- Connects two neighbouring AAA cells in series: the plus pip of one and the minus end of the other, where a 5.2 mm spring is soldered on.
- Datum: midway between the two cells' axes, which are 10.9 mm apart at one height; x across, y up.
- A flat plastic wall stands behind it. The pip is 3.7 mm across.
- Over each cell, from y 5.6 to 8.4, is an ABS slot 7.6 mm wide and 0.65 mm thick, open at the top. The part is fitted from there and must hold while cells are pushed in and out.
- Below each slot the way down is 5.4 mm wide. At a pip it ends on a ledge at y -3.3, and ribs on both sides stand 0.5 mm proud of the part, to keep a reversed cell off it.
- No wire is attached.
- 5 N of pressure at each cell; 0.5 A running, 1.2 A at worst.
- Two in each toy: 200,000 a year. Indoor storage, sometimes damp.

Two separate plates and a wire would need two solder joints, so I make the link part of the blank. It is stamped flat from 0.5 mm brass and nickel plated against tarnish.

Two strips, each 5.2 mm wide, hang on the cells' axes and reach 3.2 mm below them. Either one can take a pip or a spring, so the part fits at both ends of the bay.

The joining bar lies above the slots, from y 8.4 to 10.2. There it passes over the plastic between them and also stops the part at the right depth. Its section is 1.8 x 0.5 = 0.9 mm², ample for 1.2 A over a span of about 3 mm.

Each strip has its own head, 7.69 mm wide, with barbs that stand 0.2 mm beyond the slot on each side. Two gripped heads also stop the part from tilting when only one cell is pushed.

The model, in CadQuery:

```python
"""Bridge contact."""

import cadquery as cq

CELL_PITCH = 10.9
CELL_Z = 12.5
BAY_ROOF = 17.9
PLATE_T, PLATE_W, PLATE_END, BARB, PLATE_PRESS = 0.5, 5.2, CELL_Z - 3.3, 0.2, 0.09
PLATE_HEAD, PLATE_PAD, TAG_W, TAG_TOP = 7.6, BAY_ROOF + 3, 3.4, 25.8  # a contact's head is pressed into a pad on the bay's roof


def contact_outline(kind):
    """A contact's flat, about the cells' axes: a strip for each cell, its barbed head in the roof's pad, and over that the solder lug or the bridge."""
    strip, head, neck, pad = PLATE_W / 2, PLATE_HEAD / 2, BAY_ROOF + 0.4 - CELL_Z, PLATE_PAD - CELL_Z
    flank = [(strip, PLATE_END + 0.1 - CELL_Z, 0.8), (strip, neck, 0), (head - 0.3, neck, 0), (head + BARB, neck + 1.2, 0), (head + PLATE_PRESS / 2, neck + 1.2, 0), (head + PLATE_PRESS / 2, pad, 0)]
    shift = CELL_PITCH / 2 if kind == "bridge" else 0
    right = [(shift + x, y, r) for x, y, r in [*flank, (head + 0.7, pad, 0), (head + 0.7, pad + 1.8, 0.5)]]
    if kind == "bridge":
        right = [(shift - x, y, r) for x, y, r in flank[::-1]] + right
    else:
        right += [(TAG_W / 2, pad + 1.8, 0.3), (TAG_W / 2, TAG_TOP - CELL_Z, 0.6)]
    return right + [(-x, y, r) for x, y, r in right[::-1]]


LUG_HOLE = (0, TAG_TOP - CELL_Z - 1.7, 1.2)
kind = "bridge"

corners = contact_outline(kind)
plate = cq.Workplane("XY").polyline([c[:2] for c in corners]).close().extrude(PLATE_T)
for x, y, r in corners:
    if r:
        plate = plate.edges("|Z").edges(cq.selectors.NearestToPointSelector((x, y, PLATE_T / 2))).fillet(r)
if kind == "end":
    plate = plate.faces(">Z").workplane(origin=(0, 0, 0)).pushPoints([LUG_HOLE[:2]]).hole(LUG_HOLE[2])

result = plate
```
